Two batteries, each 166 × 175 mm in plan and 8.4 kg, ride in a box on a moving arm and mustn't shift over its floor. Their upright corners are rounded to 5 mm. Inside, the box measures 194 mm along x and 414 mm along y; the datum is the middle of the wall at x = 0. The batteries stand 0.4 mm from the far wall and the end walls, so that a strip at x = 0 and a gap between them stay free. A fuse holder is screwed to the floor by M4 screws at x = 34 and 90, y = 0, and two M6 strap screws enter the floor at x = 131, y = ±18. Jolts reach three times gravity. Five are made a year.

The walls already hold two sides of each battery, so only the free floor needs filling. One flat T-shaped plate does that: a strip 27 mm wide along the near wall, and a tongue 62 mm wide between the batteries. It leaves 0.4 mm around them, so they drop in without force.

I laser cut it from 6 mm acetal, which doesn't conduct and won't chafe the cases. In a threefold jolt a battery pushes with 8.4 × 9.81 × 3 = 247 N. Against the tongue's edge, 156 × 6 mm between the case's rounded corners, that is 0.26 MPa.

The plate needs no fixing of its own. The fuse holder's screws pass 4.5 mm holes in the tongue and pin it to the floor. The strap screws get 8 mm holes, so that they find their threads without dragging on the plate. The inner corners have a 3 mm radius, within the rounding of the battery cases.

The part in FreeCAD (millimetres):

```python
"""Battery nest. Fills the floor beside and between the two batteries.

The brief's datum, on the inner face of the near wall, lies at x = 8, y = 30 here; z = 0 is the top of the box's floor.
"""

import FreeCAD as App
import Part
from FreeCAD import Vector

WEIGHT = (210, 430, 210)
WEIGHT_SHIFT = 30
WEIGHT_WALL = 8
ARM_BATTERY = (166, 175, 125)  # 12 V 26 Ah
CLEAR = {3: 3.4, 4: 4.5, 5: 5.5, 6: 6.6, 8: 9, 10: 11}


def holes(d, mouths, depth):
    return [Part.makeCylinder(d / 2, depth, Vector(*p), Vector(0, 0, -1)) for p in mouths]


ARM_BATTERY_X = WEIGHT[0] - WEIGHT_WALL - ARM_BATTERY[0] / 2 - 0.4
STRAP_SCREW_Y, FUSE_AT = (WEIGHT_SHIFT - 18, WEIGHT_SHIFT + 18), (70, WEIGHT_SHIFT)
STRAP_X = ARM_BATTERY_X + 20
NEST_T = 6
FUSE_SCREWS = [(x, 0, 4) for x in (-28, 28)]

front, back = WEIGHT_WALL + 0.4, WEIGHT[0] - WEIGHT_WALL - 0.4
end, shoulder = WEIGHT[1] / 2 - front, back - ARM_BATTERY[0] - 0.4
inner = end - ARM_BATTERY[1] - 0.4

half = [(front, end), (shoulder, end), (shoulder, inner), (back, inner)]
corners = half + [(x, -y) for x, y in reversed(half)]
points = [Vector(x, WEIGHT_SHIFT + y, 0) for x, y in corners]
nest = Part.Face(Part.makePolygon(points + points[:1])).extrude(Vector(0, 0, NEST_T))

# The upright edges in the two inside corners
inside = [
    e for e in nest.Edges
    if abs(e.Length - NEST_T) < 0.01
    and abs(e.CenterOfMass.x - shoulder) < 0.01
    and abs(abs(e.CenterOfMass.y - WEIGHT_SHIFT) - inner) < 0.01
]
nest = nest.makeFillet(3, inside)

nest = nest.cut(
    holes(CLEAR[4], [(FUSE_AT[0] + x, FUSE_AT[1], NEST_T) for x, _, _ in FUSE_SCREWS], NEST_T)
    + holes(8, [(STRAP_X, y, NEST_T) for y in STRAP_SCREW_Y], NEST_T)
)

result = nest
Part.show(result)
```
